Under each rear arm of a small quadcopter, a cover closes the drive and carries the rotor's lower bearing. Datum: rotor axis, x outward, z = 0 on the arm's top.

Neighbours:
- The arm's underside is a channel at z −9.4, about 9 mm wide. Round the rotor it ends higher, at z −5.6, with a 14.8 mm bore true to the upper bearing.
- Lower bush: 4 mm across, z −9.4 to −6.9. It must line up with the upper one without any setting. The gear pushes the shaft sideways with up to 0.8 N.
- Motor: 7 mm across, 16 mm long, along x at z −5.3, front face at x −9.2. The arm seats its upper half; the cover must keep it from turning. It sheds 0.6 W into air that enters from above.
- Screws of 1.4 mm enter the arm at (−41, 0) and (0, ±9).
- Detent leaf of the hinge: 1.6 mm thick, up to 6.4 mm wide, z −9.4 to −7.8, from x −37.5 to −60.7. The screw at x −41 passes through it, and the cover must clamp it against the arm.
- Guard: its two snap hooks reach down through the arm to z −7, at x 9 to 11.1 and within 2.6 mm of the middle. They need free room.
- As the arm swings, the hinge housing reaches out to x −56. Nothing may hang below z −12.5.

Quantity: 400,000 a year.

Alignment of the two bushes decides this part. Four pilots rise 1 mm into the arm's bore, with 0.02 mm of clearance on the radius, so closing the cover centres the lower bush. The bush presses into a 6.4 mm boss, 0.04 mm tight.

The rest is a 1.2 mm plate with a cup under the rotor, moulded in ABS between two plates. It ends at x −53, clear of the hinge housing, and its underside lies at z −10.6.

Two saddles, 1.2 mm wide, stand under the motor. They are set 0.05 mm high, so the screws draw them tight onto the can and it cannot turn. Low tongues along both edges fit inside the arm's walls; they locate the plate and stiffen it. Eight slots of 2.5 × 1 mm let the warmed air out below. The screws pass 1.6 mm holes.

CAD program (CadQuery, mm):

```python
"""Rear arm cover."""

from math import radians, tan
import cadquery as cq

WALL = 1.2
THIN = 1.0
DRAFT, BODY_DRAFT = 1.0, 0.7
TIGHT = 0.04
CLEAR_D = 1.6
ARM_W = 8.9
ARM_CHAMFER = 2.1
ARM_DEPTH = 9.4
ARM_WALL = 0.9
ARM_H = ARM_DEPTH + WALL
REAR_NECK_X = -53
VENT_SIZE = (2.5, 1.0)
POD_R = 8.3
POD_SPLIT = -5.6
POD_BOX = [(3, -5.6), (10.3, -5.6), (12.5, -3.6), (12.5, 3.6), (10.3, 5.6), (3, 5.6)]
LUG_Y = 9
LUG_D = 3.8
COVER_SCREW_X = -41
COVER_PILOTS, COVER_PILOT_W, COVER_PILOT_H, COVER_PILOT_PLAY = (55, 125), 2.4, 1, 0.02  # they centre the cover in the pod
TONGUE_X, TONGUE_H, OUTLET_XS, OUTLET_Y = (-36.5, -9.5), 2, (-5.8, -17.9, -28.4, -32.2), 1.1  # on the cover
MOTOR_D = 7
MOTOR_L = 16
MOTOR_X, MOTOR_Z = -9.2, -5.3
SADDLE_XS = (-11.9, -23.8)
MOTOR_CRUSH = 0.05
MOTOR_ROOM_L = 16.8
BUSH_D = 4
BUSH_L = 2.5
BUSH_BOSS_D = 6.4
LOWER_BUSH_Z = -ARM_DEPTH


def turned(profile, places=((0, 0),)):
    """A profile (radius, height) revolved about each place."""
    one = cq.Workplane("XZ").polyline(profile).close().revolve(360, (0, 0, 0), (0, 1, 0)).val()
    return cq.Workplane("XY").pushPoints(places).eachpoint(lambda loc: one.moved(loc))


def pins(places, d, z0, z1, draft=0):
    """Round posts or holes, d across at z0, that narrow toward z1 by the draft."""
    return turned([(0, z0), (d / 2, z0), (d / 2 - slope(abs(z1 - z0), draft), z1), (0, z1)], places)


def slope(height, angle=DRAFT):
    return height * tan(radians(angle))


def neck_side(z):
    """Half the width of an arm at that height in its own frame."""
    return ARM_W / 2 + slope(-ARM_CHAMFER - z)


LUGS = [(0, LUG_Y), (0, -LUG_Y)]


def pod_radius(z):
    return POD_R - slope(z - POD_SPLIT)


plate, side = -ARM_DEPTH, neck_side(-ARM_DEPTH)

# they enter the pod's bore, and bring the two bushes into line
r, top = POD_R - ARM_WALL - COVER_PILOT_PLAY, POD_SPLIT + COVER_PILOT_H
ring = turned([(r - THIN - slope(top - plate), plate), (r, plate), (r, top - 0.4), (r - 0.3, top), (r - THIN, top)])
bar = (
    cq.Workplane("XY", origin=(0, 0, plate))
    .rect(2 * POD_R, COVER_PILOT_W)
    .extrude(top - plate, taper=DRAFT)
)
first, second = (bar.rotate((0, 0, 0), (0, 0, 1), angle) for angle in COVER_PILOTS)
pilots = ring.intersect(first.union(second))

room = (
    pins([(0, 0)], 2 * (POD_R - WALL), POD_SPLIT, plate, DRAFT)
    .union(
        cq.Workplane("XY", origin=(-5, 0, POD_SPLIT))
        .rect(10, 2 * (side - ARM_WALL))
        .extrude(plate - POD_SPLIT, taper=DRAFT)
    )
    .union(
        cq.Workplane("XY", origin=(0, 0, POD_SPLIT))
        .polyline(POD_BOX)
        .close()
        .offset2D(-WALL, "intersection")
        .extrude(plate - POD_SPLIT, taper=DRAFT)
    )
    .cut(pins([(0, 0)], BUSH_BOSS_D, plate, LOWER_BUSH_Z + BUSH_L))
)

body = (
    pins([(0, 0)], 2 * pod_radius(-ARM_H), -ARM_H, POD_SPLIT, DRAFT)
    .union(
        cq.Workplane("XY", origin=(0, 0, -ARM_H))
        .polyline(POD_BOX)
        .close()
        .extrude(POD_SPLIT + ARM_H, taper=BODY_DRAFT)
    )
    .union(pins(LUGS, LUG_D + 0.2, -ARM_H, POD_SPLIT, DRAFT))
    .union(
        cq.Workplane("XY", origin=(REAR_NECK_X / 2, 0, -ARM_H))
        .rect(-REAR_NECK_X, 2 * side)
        .extrude(WALL)
    )
    .cut(room)
    .union(pilots)
)

# tongues that locate and stiffen it, air outlets, saddles that its screws draw tight onto the motor, and the lower bush's seat
edge = side - ARM_WALL - 0.12
tongue_y = edge - WALL / 2
body = body.union(
    cq.Workplane("XY", origin=(sum(TONGUE_X) / 2, 0, plate))
    .pushPoints([(0, tongue_y), (0, -tongue_y)])
    .rect(TONGUE_X[1] - TONGUE_X[0], WALL)
    .extrude(TONGUE_H)
)
body = body.cut(
    cq.Workplane("YZ", origin=(MOTOR_X - MOTOR_ROOM_L, 0, MOTOR_Z))
    .circle((MOTOR_D + 0.3) / 2)
    .extrude(MOTOR_ROOM_L)
)
body = body.cut(
    cq.Workplane("XY", origin=(0, 0, -ARM_H))
    .pushPoints([(x, y) for x in OUTLET_XS for y in (OUTLET_Y, -OUTLET_Y)])
    .slot2D(*VENT_SIZE)
    .extrude(WALL)
)
body = body.union(
    cq.Workplane("XY", origin=(0, 0, plate))
    .pushPoints([(x, 0) for x in SADDLE_XS])
    .rect(WALL, 2 * edge)
    .extrude(TONGUE_H)
)
body = body.cut(
    cq.Workplane("YZ", origin=(MOTOR_X - MOTOR_L, 0, MOTOR_Z + MOTOR_CRUSH))
    .circle(MOTOR_D / 2)
    .extrude(MOTOR_L)
)
body = body.cut(pins([(COVER_SCREW_X, 0), *LUGS], CLEAR_D, -ARM_H, POD_SPLIT))
top = LOWER_BUSH_Z + BUSH_L
body = body.cut(
    turned([
        (0, LOWER_BUSH_Z),
        (BUSH_D / 2 - TIGHT / 2, LOWER_BUSH_Z),
        (BUSH_D / 2 - TIGHT / 2, top - 0.3),
        (BUSH_D / 2 + 0.3, top),
        (0, top),
    ])
)

result = body
```
